Stub axle for one driven wheel of a 640 kg skid-steered vehicle. The datum is the outer face of the vehicle's side wall; outboard is positive.

1. Two flange bearings of 35 mm bore carry it. Their inner rings span +1.5 to +44.4 and -104.5 to -147.4 mm, and the outer one's ball row is at +19.
2. A chain sprocket, 64 mm long, is centred at -50.6. The wheel hub, 70 mm long, starts at +91. Both have a 35 mm bore with two opposite keyways for 10 x 8 mm keys.
3. The wheel's middle is at +182. It carries 3.14 kN at worst, plus 2.2 kN sideways at 215 mm radius. Drive torque peaks at 450 N m.
4. The hub must be drawn up without play, and must come off for service. The axle must not wander outward.
5. There is room from -180 to +250.
6. Mud, water and shocks from ruts.
7. 1,200 a year.

Bending peaks at the outer bearing: 3.14 kN x 163 mm + 2.2 kN x 215 mm = 985 N m, or 234 MPa. The keyed seats see about as much, and peak torque adds 53 MPa of shear. That calls for 42CrMo4, turned from quenched and tempered bar and zinc plated.

A 45 mm collar fills the space from the outer bearing's ring to the hub. It locates both and sets the bar size. Bending is still 905 N m, or 216 MPa, at the bearing's end and 759 N m at the hub's, and reverses with every turn of the wheel, so cracks would start at sharp roots. Both roots therefore have a radius of 0.8 mm, which clears the 1 mm chamfers in the bearing's ring and the hub's bore. Outboard, the seat ends 1 mm inside the hub's face, so a nut on the M20 end clamps the hub against the collar and not the axle's own shoulder. Under the nut goes a washer 50 mm across and 6 mm thick, as the nut, 30 mm across flats, would slip into the hub's 35 mm bore. A relief groove lets the thread run out.

At the inner end a circlip groove, 33 mm in diameter, lies just beyond the bearing and holds the axle in. The seats are 34.96 mm, to slide through bearings and sprocket.

Each keyed seat has two opposite keyways, 63 mm long and 5 mm deep, which halve the pressure on the keys.

The model, in CadQuery:

```python
"""Axle, along z from the vehicle's middle, outboard positive; the side wall's outer face, the brief's datum, is at z = 293."""

import cadquery as cq

SHEET = 3.04
PLATE = 4.76
HUB_X = 384
HUB_L = 70
AXLE_D, AXLE_FIT, AXLE_X, COLLAR_D, AXLE_THREAD, AXLE_END = 35, 34.96, 139, 45, 20, 488
AXLE_SHOULDER = HUB_X + HUB_L - 1
KEY_W = 10
KEY_H = 8
KEY_L = 63
KEY_SINK = 5
TUB_X = 293
TUB_IN = TUB_X - SHEET
WALL_X = 190
CASE_IN = WALL_X + PLATE
CASE_X = (TUB_IN + CASE_IN) / 2
CHAIN_X = CASE_X
BEARING_H = 44.4
COLLAR_X = TUB_X + BEARING_H
AXLE_GROOVE, AXLE_GROOVE_W, AXLE_GROOVE_X = 33, 1.6, WALL_X - BEARING_H - 2.2  # DIN 471, 35 mm


def turned(profile):
    return profile.revolve(360, (0, 0, 0), (0, 1, 0))


def axle_profile():
    """(radius, distance from the vehicle's middle), from the inner end."""
    seat, collar, thread = AXLE_FIT / 2, COLLAR_D / 2, AXLE_THREAD / 2
    return [(seat - 1, AXLE_X), (seat, AXLE_X + 3), (seat, COLLAR_X), (collar - 0.5, COLLAR_X), (collar, COLLAR_X + 0.5), (collar, HUB_X - 0.5),
            (collar - 0.5, HUB_X), (seat, HUB_X), (seat, AXLE_SHOULDER - 1), (seat - 1, AXLE_SHOULDER), (thread, AXLE_SHOULDER),
            (thread, AXLE_END - 2), (thread - 2, AXLE_END)]


KEYS_X, RELIEF_D, RELIEF_W = (CHAIN_X, HUB_X + HUB_L / 2), 16.4, 5  # DIN 76 relief
ROOT_R = 0.8  # at both ends of the collar; clears the 1 mm chamfers of bearing ring and hub

axle = turned(cq.Workplane("XZ").polyline([(0, AXLE_X), *axle_profile(), (0, AXLE_END)]).close())
axle = (
    axle.edges("%CIRCLE")
    .filter(lambda e: abs(e.radius() - AXLE_FIT / 2) < 0.01 and COLLAR_X - 1 < e.Center().z < HUB_X + 1)
    .fillet(ROOT_R)
)

relief = turned(cq.Workplane("XZ").moveTo(RELIEF_D / 2 + 2, AXLE_SHOULDER + RELIEF_W / 2).rect(4, RELIEF_W))
groove = turned(cq.Workplane("XZ").moveTo(AXLE_GROOVE / 2 + 1, AXLE_GROOVE_X + AXLE_GROOVE_W / 2).rect(2, AXLE_GROOVE_W))
keys = (
    cq.Workplane("YZ")
    .workplane(offset=AXLE_D / 2 - KEY_SINK)
    .pushPoints([(0, x) for x in KEYS_X])
    .slot2D(KEY_L, KEY_W, 90)
    .extrude(KEY_H)
)

result = axle.cut(relief).cut(groove).cut(keys).cut(keys.mirror("YZ"))
```
